I'm after the tube frame under the seat of a folding beach wheelchair, 2,000 a year. Work from the front hinge axis, in the seat's own plane.

Two 4 mm hinge lugs are welded to the frame's inner sides above the datum; their outer faces are 358 mm apart. Two more, 268 back, carry a cross tube. The backrest hinges on 11.75 mm bushes, 311 mm back and 101 up, between spacers whose outer faces are also 358 apart. A seat board, 376 long and 392 wide, reaches from 112 mm ahead of the datum to 264 behind. Its underside is 54 up, on 4 mm tabs welded to the frame. The lap belt needs an M6 bolt in each side, 223 back.

A 100 kg rider may sit down anywhere, even on the front edge. The frame is rinsed at best weekly, and the rest of the time it is salty.

A single hoop can be front bar, side rails and raised tails at once, with no welded corners. I use steel S355 tube, 20 x 1.5, bent at 40 mm radius. The rails stand 378 apart on centres, so their inner sides meet lugs and spacers. Their axes lie 40 above the hinge, right under the tabs.

Sitting on the front edge is the worst case. The front bar is 100 ahead of the hinge, so each rail takes 500 N x 100 mm = 50 Nm. On 375 mm³ that is 133 MPa of the steel's 355.

At 262 back the rails turn up by 51°, and 78 along these tails come the backrest's hinge holes, 12 mm. They and the 6.4 mm belt holes lie in straight tube, and are drilled in line in a jig after bending. The frame is phosphated and powder coated once its lugs and tabs are on.

Salt attacks the tube from inside too. Powder hardly reaches into the bore, and water gets in round the belt bolts and hinge bushes. In a closed hoop it couldn't run out: the seat slopes 6.5° down to the rear, so it would stand in the bends under the tails. Each of these two bends therefore has a 6 mm drain hole in its underside, 249 back, where it is lowest. The holes are drilled before coating; after coating, the bore is sprayed with cavity wax.

The model, in CadQuery:

```python
"""Seat frame."""

from math import cos, radians, sin
import cadquery as cq

TUBE = 20
WALL = 1.5
BEND = 40
PLATE = 4
HOLE6 = 6.4
EYE = 12
WASHER = 1
LEG_Y = 164  # front legs and back posts
LEG_OUT = LEG_Y + TUBE / 2
LUG_OUT = LEG_OUT + WASHER + PLATE
RAIL_Y = LUG_OUT + TUBE / 2
RAIL_Z = 40
SEAT_FRONT = -100
SEAT_BEND = 262
TAIL_ANGLE = 51
HIP_UP = 78
TAIL_L = 100
BELT_X = 223
DRAIN_X = 249  # lowest point of the bends under the tails, as the seat slopes
DRAIN_D = 6


def polar(length, angle):
    """A step in the side view, at an angle up from rearward."""
    return cq.Vector(length * cos(radians(angle)), 0, length * sin(radians(angle)))


def both_sides(points, y):
    """A side-view path, run up the near side and back down the far side."""
    return [p + cq.Vector(0, -y, 0) for p in points] + [p + cq.Vector(0, y, 0) for p in points[::-1]]


TAIL_ROOT = cq.Vector(SEAT_BEND, 0, RAIL_Z)
HIP = TAIL_ROOT + polar(HIP_UP, TAIL_ANGLE)
BELT_AT = cq.Vector(BELT_X, 0, RAIL_Z)
SEAT_PATH = both_sides([TAIL_ROOT + polar(TAIL_L, TAIL_ANGLE), TAIL_ROOT, cq.Vector(SEAT_FRONT, 0, RAIL_Z)], RAIL_Y)
SEAT_HOLES = [(HIP, EYE), (BELT_AT, HOLE6)]
path = SEAT_PATH
d = TUBE
wall = WALL
holes = SEAT_HOLES
radius = BEND

line = cq.Wire.makePolygon(path).fillet(radius)
tube = (
    cq.Workplane(cq.Plane(origin=path[0], normal=path[1] - path[0]))
    .circle(d / 2)
    .circle(d / 2 - wall)
    .sweep(line)
)
for place, size in holes:
    tube = tube.cut(
        cq.Workplane("XZ", origin=place.toTuple())
        .circle(size / 2)
        .extrude(RAIL_Y + d, both=True)
    )

for y in (-RAIL_Y, RAIL_Y):  # drains, from below through the lower wall only
    tube = tube.cut(
        cq.Workplane("XY", origin=(DRAIN_X, y, 0))
        .circle(DRAIN_D / 2)
        .extrude(RAIL_Z)
    )

result = tube
```
